Closes a servo motor's rear and carries its bearing, brake, resolver, board and terminal box. Datum: front joint face and shaft axis; depths run rearward, y up, x to the right seen from the front.
- Stator housing, depth 0: bore 101, 7 deep; M5 threads (±49, ±31.5); 5 mm dowel (23, -50.5), 4 proud.
- Bearing 40 x 12, rear face at 47.15; the brake's back, at 35, clamps it through a shim.
- Brake: 84 flange, four M4 threads on a 76 circle at 45°.
- Resolver: 52.4 flange, 4 thick, from 53; three M3 clamps on a 61 circle.
- Board at 72: M3 at (±38, 6), (±15, -31).
- Cover at 86.5: spigot 98.9, 5.5 long; M4 at (±30, ±44.5).
- Terminal box: gasket face at y 58.5, middle at depth 42.5; M4 at ±18 along, ±23 across. Leads enter it from both sides of the bearing.
- Protective earth: ring lug under the terminal box, on an M4 thread at depth 17.5, x -10; its face at y 55.
- Loads: 10 Nm from the brake, 160 N radial.
- IP65, 100 °C; 6,000 a year.

One piece has to hold bearing, brake and resolver on one axis and stay tight. At 6,000 a year, that suits an A380 die casting with its seats turned from both ends.

A 4 mm wall splits it into a brake room in front and a feedback room behind. The brake centres in an 84 bore, 2.5 deep; its screws come through the wall from behind. The bearing sits in the wall's hub against a 35 mm shoulder. The resolver rests on the hub's end at 53, centred by three posts bored to 52.44.

The round wall is 106 outside and drafts 0.6° to the rear, which leaves 2.7 mm round the cover's 99 bore. Four outside ribs carry the cover's screws, so none of their threads opens into the sealed room.

A slide in the die forms the hollow under the terminal box and both lead windows, one on each side of the wall. The front spigot has a groove for a 1.5 mm O-ring.

The model, in FreeCAD:

```python
"""Rear housing. Its origin is on the front joint face and the shaft's axis; z points forward, so a depth is a negative z."""

import math
import FreeCAD as App
import Part
from FreeCAD import Vector

PITCH = {3: 0.5, 4: 0.7, 5: 0.8, 6: 1.0}
CLEARANCE = {3: 3.4, 4: 4.5, 5: 5.5}
DRILL_POINT = 140
STOCK = 0.5                                     # on the machined faces of die castings
DRAFT_LONG, DRAFT_OUT, DRAFT_IN = 0.6, 1.5, 3   # long outer walls; short outer and long inner; short inner
LEAD_IN = 0.5
SPIGOT_PLAY = 0.04
CORD_GROOVE_W = 2
CORD_GROOVE_DEPTH = 1.15
DOWEL_D = 5
DOWEL_OUT = 4
DOWEL_PLAY = 0.1
FLANGE_T = 9
BODY, BODY_L, FLAT_W, HOLLOW_R, LIP_R = 112, 161, 75, 8, 1.5
BODY_END_Z = -FLANGE_T - BODY_L
PORT_A, PORT_B = 49, 31.5                               # screws beside the flats
BODY_SCREWS = [(i * PORT_A, j * PORT_B) for i in (-1, 1) for j in (-1, 1)]
DOWEL_AT = (23, -50.5)
REGISTER_D = 101
SPIGOT_L = 6
SPIGOT_BORE = 95
GROOVE_FROM = 2                                         # O-ring groove from a spigot's root
COLLAR, COLLAR_T, COLLAR_EDGE_R = 111.5, 6.5, 0.8
REAR_D, REAR_L = 106, 86.5
LUG_X, LUG_Y, LUG_R, RIB_LEAN, RIB_FOOT = 30, 44.5, 4.9, 60, 10
COVER_SCREWS = [(i * LUG_X, j * LUG_Y) for i in (-1, 1) for j in (-1, 1)]
SEAT_W, SEAT_L, SEAT_Y, SEAT_R, LEDGE_Y, LEDGE_W = 61, 83, 58.5, 4, 51.5, 63
POCKET_W, POCKET_R, POCKET_FLOOR_D = 53, 12, 102                            # under the box
POCKET_FROM, POCKET_TO = 6, 78.5
RIB_CORE_D, RIB_CORE_DEPTH, RIB_CORE_DRAFT = 6, 29, 1.5                     # cored from the collar
RIB_CORES = [(x + math.copysign(0.3, x), y + math.copysign(0.5, y)) for x, y in COVER_SCREWS]
SEAT_CORE_D, SEAT_CORE_DEPTH, SEAT_CORES = 4.5, 7, [(-25.5, 52), (25.5, 52)]   # under the seat's front corners
POWER_WINDOW, SIGNAL_WINDOW = (18.5, 7.5, 21, 21), (69, 0, 14, 28)
BRAKE_AT, BEARING_NIP = 35, 0.03        # the brake's back clamps the rear bearing's outer ring through a shim, and its flange seats on the wall
SHIM = (28, 40, 0.15)                   # DIN 988; picked from 0.1 to 0.3 in steps of 0.05, to stand 0 to 0.05 proud of the wall
WALL_AT, WALL_T = BRAKE_AT + BEARING_NIP, 4                                 # bearing wall
REAR_BEARING, REAR_SHOULDER_D, REAR_HUB_D, REAR_HUB_END = (17, 40, 12), 35, 49, 53  # 6203
REAR_SHOULDER_AT, REAR_SHOULDER_T = BRAKE_AT + SHIM[2] + REAR_BEARING[2], 3
COVER_REGISTER_D = 99
COVER_SPIGOT_L = 5.5
CLAMP_CIRCLE, CLAMP_POST_D, CLAMP_ANGLES = 61, 9, (90, 210, 330)
BOARD_AT, BOARD_POST_D, SPOT_FACE_D = 72, 7, 16
CELL_SCREWS = [(-15, -31), (15, -31)]
BOARD_SCREWS = [(-38, 6), (38, 6), *CELL_SCREWS]
EARTH_AT, EARTH_Y, EARTH_BOSS_D = (25, -10), 55, 10                         # from the box's middle
BRAKE_FLANGE_D = 84
BRAKE_CIRCLE = 76
BRAKE_PILOT_DEPTH = 2.5
BRAKE_SCREWS = [(BRAKE_CIRCLE / 2 * math.cos(a), BRAKE_CIRCLE / 2 * math.sin(a)) for a in map(math.radians, (45, 135, 225, 315))]
RESOLVER_D = 52.4
RESOLVER_FLANGE_T = 4
CLAMP_BEND = 0.2
CLAMP_AT = REAR_HUB_END + RESOLVER_FLANGE_T - CLAMP_BEND
K_FIT = 0.01
BOX_Z = -212.5                          # the terminal box's middle; like BODY_END_Z, it counts from the motor's mounting face
BASE_SCREWS = [(x, y) for x in (-18, 18) for y in (-23, 23)]

O, X, Y, Z = Vector(0, 0, 0), Vector(1, 0, 0), Vector(0, 1, 0), Vector(0, 0, 1)


def tan(degrees):
    return math.tan(math.radians(degrees))


def polar(radius, degrees):
    return radius * math.cos(math.radians(degrees)), radius * math.sin(math.radians(degrees))


def polygon(corners, x_dir=X, y_dir=Y):
    """A closed wire through corners (x, y); a third number is that corner's radius."""
    points = [x_dir * corner[0] + y_dir * corner[1] for corner in corners]
    count = len(points)
    ends, arcs = [], []
    for k, corner in enumerate(corners):
        point = points[k]
        if len(corner) < 3:
            ends.append((point, point))
            arcs.append(None)
            continue
        radius = corner[2]
        back = (points[k - 1] - point).normalize()
        ahead = (points[(k + 1) % count] - point).normalize()
        half = back.getAngle(ahead) / 2
        start = point + back * (radius / math.tan(half))
        end = point + ahead * (radius / math.tan(half))
        middle = point + (back + ahead).normalize() * (radius / math.sin(half) - radius)
        ends.append((start, end))
        arcs.append(Part.Arc(start, middle, end).toShape())
    edges = []
    for k in range(count):
        if arcs[k]:
            edges.append(arcs[k])
        start, end = ends[k][1], ends[(k + 1) % count][0]
        if start.distanceToPoint(end) > 1e-6:
            edges.append(Part.LineSegment(start, end).toShape())
    return Part.Wire(edges)


def rounded_rectangle(length, width, radius, inset=0):
    a, b, r = length / 2 - inset, width / 2 - inset, radius - inset
    return polygon([(a, -b, r), (a, b, r), (-a, b, r), (-a, -b, r)])


def slot(separation, radius):
    """A slot along x, with its round ends' centres at a separation."""
    a, r = separation / 2, radius
    return Part.Wire([
        Part.Arc(Vector(a, -r, 0), Vector(a + r, 0, 0), Vector(a, r, 0)).toShape(),
        Part.LineSegment(Vector(a, r, 0), Vector(-a, r, 0)).toShape(),
        Part.Arc(Vector(-a, r, 0), Vector(-a - r, 0, 0), Vector(-a, -r, 0)).toShape(),
        Part.LineSegment(Vector(-a, -r, 0), Vector(a, -r, 0)).toShape()])


def drafted(plan, length, draft):
    """A solid from z = 0 to length that narrows by its draft; plan gives the outline at an inset."""
    far = plan(abs(length) * tan(draft)).translated(Vector(0, 0, length))
    return Part.makeLoft([plan(0), far], True, True)


def turned(corners):
    """A turned or moulded shape from corners (diameter, z) of its half section; a third number is that corner's radius."""
    wire = polygon([(d / 2, z, *radius) for d, z, *radius in corners], X, Z)
    return Part.Face(wire).revolve(O, Z, 360)


def ring(bore, outside, z0, z1):
    return turned([(bore, z0), (outside, z0), (outside, z1), (bore, z1)])


def bored(profile):
    """What a boring tool clears: all between its profile and the axis."""
    return turned([(0, profile[0][1]), *profile, (0, profile[-1][1])])


def faced(profile, beyond):
    """What a turning tool clears: all between its profile and the height beyond."""
    return turned([(profile[0][0], beyond), *profile, (profile[-1][0], beyond)])


def drilled_depth(size, depth):
    return depth + 3 * PITCH[size]


def drill_profile(d, depth):
    return [(d, -depth), (0.01, -depth - d / 2 / tan(DRILL_POINT / 2))]


def blind_hole(d, depth):
    """A drilled hole from z = 0 down, with the drill's point."""
    return bored([(d, 0), *drill_profile(d, depth)])


def tapped_hole(size, depth):
    """A blind tapped hole from z = 0 down, with its countersink and tap drill."""
    drill = size - PITCH[size]
    return bored([(size + 0.4, 0), (size, -0.2), (size, -depth), (drill, -depth),
                  *drill_profile(drill, drilled_depth(size, depth))])


def cored_hole(d, depth, draft=DRAFT_IN):
    """A cored hole from z = 0 down."""
    return Part.makeCone(d / 2, d / 2 - depth * tan(draft), depth, O, Vector(0, 0, -1))


def from_below(hole, points, z):
    """Holes that enter at z and run toward +z."""
    return [hole.rotated(O, X, 180).translated(Vector(x, y, z)) for x, y in points]


def from_above(hole, points, z):
    return [hole.translated(Vector(x, y, z)) for x, y in points]


def body_outline(across, inset=0):
    """The square with hollowed corners that leave room for the mounting bolts."""
    a, b = across / 2 - inset, (FLAT_W - BODY + across) / 2 - inset
    quarter = [(a, b, LIP_R - inset), (b, b, HOLLOW_R + inset), (b, a, LIP_R - inset)]
    turns = [(1, 0), (0, 1), (-1, 0), (0, -1)]
    return polygon([(x * c - y * s, x * s + y * c, r) for c, s in turns for x, y, r in quarter])


def spigot_groove(diameter, root, way):
    """O-ring groove on a spigot that stands from root along way (1 or -1): floor diameter, from, to."""
    ends = root + way * GROOVE_FROM, root + way * (GROOVE_FROM + CORD_GROOVE_W)
    return diameter - 2 * CORD_GROOVE_DEPTH, min(ends), max(ends)


SPIGOT_D = REGISTER_D - SPIGOT_PLAY
REAR_PARTING = STOCK
REAR_FRONT = [(SPIGOT_BORE - 2, SPIGOT_L), (SPIGOT_D - 2 * LEAD_IN, SPIGOT_L), (SPIGOT_D, SPIGOT_L - LEAD_IN), (SPIGOT_D, 0), (142, 0)]
REAR_GROOVE = spigot_groove(REGISTER_D, 0, 1)
BRAKE_SEAT = [(BRAKE_FLANGE_D + 2 * 0.3, BRAKE_PILOT_DEPTH - WALL_AT), (BRAKE_FLANGE_D, BRAKE_PILOT_DEPTH - WALL_AT - 0.3),
              (BRAKE_FLANGE_D, -WALL_AT), (REAR_SHOULDER_D, -WALL_AT)]
REAR_BEARING_SEAT = [(REAR_BEARING[1] + K_FIT + 2 * 0.8, -WALL_AT), (REAR_BEARING[1] + K_FIT, -WALL_AT - 0.8),
                     (REAR_BEARING[1] + K_FIT, -REAR_SHOULDER_AT), (REAR_SHOULDER_D, -REAR_SHOULDER_AT),
                     (REAR_SHOULDER_D, -REAR_SHOULDER_AT - REAR_SHOULDER_T - 1)]
REAR_END = [(COVER_REGISTER_D - 3, -REAR_L), (122, -REAR_L)]
COVER_SEAT = [(COVER_REGISTER_D + 2 * 0.8, -REAR_L), (COVER_REGISTER_D, 0.8 - REAR_L), (COVER_REGISTER_D, COVER_SPIGOT_L + 1 - REAR_L),
              (COVER_REGISTER_D - 3, COVER_SPIGOT_L + 1 - REAR_L)]
RESOLVER_SEAT = [(RESOLVER_D + SPIGOT_PLAY + 2 * 0.3, -CLAMP_AT), (RESOLVER_D + SPIGOT_PLAY, 0.3 - CLAMP_AT),
                 (RESOLVER_D + SPIGOT_PLAY, -REAR_HUB_END), (REAR_BEARING[1] - 1, -REAR_HUB_END)]
CLAMP_SCREWS = [polar(CLAMP_CIRCLE / 2, angle) for angle in CLAMP_ANGLES]
COVER_THREAD, POST_THREAD, SEAT_THREAD, EARTH_WALL = 10, 8.5, 8.5, 9.5


def on_seat(shape, level, along=0):
    """Places a shape on top of the rear housing, from the terminal box's middle: its x runs forward, its y along the housing's x."""
    place = App.Placement(Vector(0, level, BOX_Z - BODY_END_Z + along), App.Rotation(Vector(1, 1, 1), -120))
    return shape.transformed(place.toMatrix())


def rib_plan(radius, i, j):
    """The screw rib on side i, j (1 or -1): round on top, with an upright outer flank and an inner one that leans into the round wall."""
    def at(x, y):
        return Vector(i * (LUG_X + x), j * (LUG_Y + y), 0)

    x, y = polar(radius, 90 + RIB_LEAN)
    foot_x, foot_y = polar(RIB_FOOT, 180 + RIB_LEAN)
    start, middle, end = at(radius, 0), at(*polar(radius, (90 + RIB_LEAN) / 2)), at(x, y)
    foot = [end, at(x + foot_x, y + foot_y), at(radius, -RIB_FOOT), start]
    return Part.Wire([Part.Arc(start, middle, end).toShape()]
                     + [Part.LineSegment(a, b).toShape() for a, b in zip(foot, foot[1:])])


def seat_pocket():
    """What the die's top slide hollows out: the room under the box, round its bosses, and two cable windows."""
    top = SEAT_Y + STOCK
    room = drafted(lambda inset: rounded_rectangle(POCKET_TO - POCKET_FROM, POCKET_W, POCKET_R, inset), -17, DRAFT_IN)
    pocket = on_seat(room, top, BODY_END_Z - BOX_Z - (POCKET_FROM + POCKET_TO) / 2)
    pocket = pocket.cut(Part.makeCylinder(POCKET_FLOOR_D / 2, REAR_L, Vector(0, 0, -REAR_L)))
    boss = drafted(lambda inset: slot(4, 4 - inset), -18, -DRAFT_IN).rotated(O, Z, 90)
    bosses = [on_seat(boss.translated(Vector(x, y + math.copysign(2, y), 0)), top) for x, y in BASE_SCREWS]
    earth_boss = Part.makeCone(EARTH_BOSS_D / 2, EARTH_BOSS_D / 2 + 8 * tan(5), 8, Vector(*EARTH_AT, 0), Vector(0, 0, -1))
    bosses.append(on_seat(earth_boss, EARTH_Y + STOCK))
    for boss in bosses:
        pocket = pocket.cut(boss)
    for depth, across, length, width in (POWER_WINDOW, SIGNAL_WINDOW):
        window = drafted(lambda inset: rounded_rectangle(length, width, 4, inset), -13, DRAFT_IN + 1)
        pocket = pocket.fuse(on_seat(window.translated(Vector(0, across, 0)), EARTH_Y, BODY_END_Z - BOX_Z - depth))
    return pocket.removeSplitter()


def rear_housing_casting():
    end, wall_front, wall_back = -REAR_L - STOCK, STOCK - WALL_AT, -WALL_AT - WALL_T
    hub_end, pilot = -REAR_HUB_END - STOCK, BRAKE_PILOT_DEPTH - WALL_AT
    shoulder, shoulder_back = STOCK - REAR_SHOULDER_AT, -REAR_SHOULDER_AT - REAR_SHOULDER_T
    seat_end = SEAT_W / 2 - SEAT_L * tan(DRAFT_LONG)
    # collar, round wall, screw ribs and the seat of the terminal box
    collar = drafted(lambda inset: body_outline(COLLAR, inset), -COLLAR_T - STOCK, DRAFT_OUT)
    collar = collar.translated(Vector(0, 0, REAR_PARTING))
    collar = collar.makeFillet(COLLAR_EDGE_R, [e for e in collar.Edges if e.CenterOfMass.z < -COLLAR_T + 0.01])
    wall = turned([(0, SPIGOT_L + STOCK), (REGISTER_D + 0.7, SPIGOT_L + STOCK), (REGISTER_D + 1.3, STOCK), (REAR_D, STOCK), (REAR_D, -COLLAR_T),
                   (REAR_D - 2 * (REAR_L - COLLAR_T) * tan(DRAFT_LONG), end), (0, end)])
    ribs = [drafted(lambda inset: rib_plan(LUG_R - inset, i, j), end + 1, DRAFT_LONG).translated(Vector(0, 0, -1))
            for i in (-1, 1) for j in (-1, 1)]
    seat = Part.Face(polygon([(STOCK, -SEAT_W / 2), (STOCK, SEAT_W / 2), (-SEAT_L, seat_end, SEAT_R), (-SEAT_L, -seat_end, SEAT_R)], Z, X))
    seat = seat.translated(Vector(0, LUG_Y - 4, 0)).extrude(Vector(0, SEAT_Y + STOCK - LUG_Y + 4, 0))
    ledge = drafted(lambda inset: rounded_rectangle(LEDGE_W, 9, 1.5, inset), SEAT_R - SEAT_L, DRAFT_LONG)
    ledge = ledge.translated(Vector(0, LEDGE_Y - 4, -1))
    casting = collar
    for shape in (wall, *ribs, seat, ledge):
        casting = casting.fuse(shape)
    casting = casting.removeSplitter()
    # brake room in front of the bearing wall, feedback room behind it
    casting = casting.cut(turned([
        (0, SPIGOT_L + STOCK), (SPIGOT_BORE, SPIGOT_L + STOCK), (SPIGOT_BORE - 1.9, wall_back + 2.5, 1),
        (BRAKE_FLANGE_D + 5, wall_back + 2.5, 1), (BRAKE_FLANGE_D + 4.4, pilot), (BRAKE_FLANGE_D - 0.8, pilot),
        (BRAKE_FLANGE_D - 1.2, wall_front), (REAR_BEARING[1] - 0.5, wall_front), (REAR_BEARING[1] - 1.8, shoulder),
        (REAR_SHOULDER_D - 0.8, shoulder), (REAR_SHOULDER_D - 1.5, shoulder_back), (REAR_BEARING[1] + 1, shoulder_back, 1),
        (REAR_BEARING[1] + 1.7, hub_end), (REAR_HUB_D, hub_end), (REAR_HUB_D + 1.3, wall_back, 1.5),
        (COVER_REGISTER_D - 2.7, wall_back, 1.5), (COVER_REGISTER_D - 0.8, end), (0, end)]))
    # posts for the resolver's clamps and for the board
    post = drafted(lambda inset: slot(3, (CLAMP_POST_D - 1) / 2 - inset), CLAMP_AT + wall_back + 1, -2)
    post = post.translated(Vector(CLAMP_CIRCLE / 2 - 1.5, 0, -CLAMP_AT - STOCK))
    posts = [post.rotated(O, Z, angle) for angle in CLAMP_ANGLES]
    length = BOARD_AT + wall_back + 1
    posts += [Part.makeCone(BOARD_POST_D / 2, BOARD_POST_D / 2 + length * tan(DRAFT_OUT), length, Vector(x, y, -BOARD_AT - STOCK))
              for x, y in BOARD_SCREWS]
    for post in posts:
        casting = casting.fuse(post)
    casting = casting.removeSplitter()
    casting = casting.cut(seat_pocket())
    for core in (from_above(cored_hole(RIB_CORE_D, RIB_CORE_DEPTH, RIB_CORE_DRAFT), RIB_CORES, REAR_PARTING)
                 + from_above(cored_hole(SEAT_CORE_D, SEAT_CORE_DEPTH), SEAT_CORES, REAR_PARTING)):
        casting = casting.cut(core)
    return casting


housing = rear_housing_casting()
cuts = [faced(REAR_FRONT, 10), ring(REAR_GROOVE[0], REGISTER_D + 1, *REAR_GROOVE[1:]), bored(BRAKE_SEAT), faced(REAR_END, -100),
        bored(REAR_BEARING_SEAT), bored(COVER_SEAT), bored(RESOLVER_SEAT)]
# spot faces on the posts, and the seat's face
for points, depth in ((CLAMP_SCREWS, CLAMP_AT), (BOARD_SCREWS, BOARD_AT)):
    cuts += [Part.makeCylinder(SPOT_FACE_D / 2, 1, Vector(x, y, -depth - 1)) for x, y in points]
    cuts += from_below(tapped_hole(3, POST_THREAD), points, -depth)
cuts.append(Part.makeBox(140, 10, 120, Vector(-70, SEAT_Y, -100)))
cuts += [on_seat(hole, SEAT_Y) for hole in from_above(tapped_hole(4, SEAT_THREAD), BASE_SCREWS, 0)]
cuts.append(on_seat(Part.makeCylinder(6, 1, Vector(*EARTH_AT, 0)), EARTH_Y))
cuts.append(on_seat(Part.makeCylinder(2, EARTH_WALL + 1, Vector(*EARTH_AT, 0), Vector(0, 0, -1)), EARTH_Y))
cuts += from_below(tapped_hole(4, COVER_THREAD), COVER_SCREWS, -REAR_L)
cuts += [Part.makeCylinder(CLEARANCE[5] / 2, COLLAR_T + 1, Vector(x, y, -COLLAR_T - 1)) for x, y in BODY_SCREWS]
cuts += [Part.makeCylinder(CLEARANCE[4] / 2, WALL_T + 1, Vector(x, y, -WALL_AT - WALL_T - 1)) for x, y in BRAKE_SCREWS]
cuts += from_above(blind_hole(DOWEL_D + DOWEL_PLAY, DOWEL_OUT + 0.5), [DOWEL_AT], 0)
for cut in cuts:
    housing = housing.cut(cut)

result = housing.removeSplitter()
Part.show(result)
```
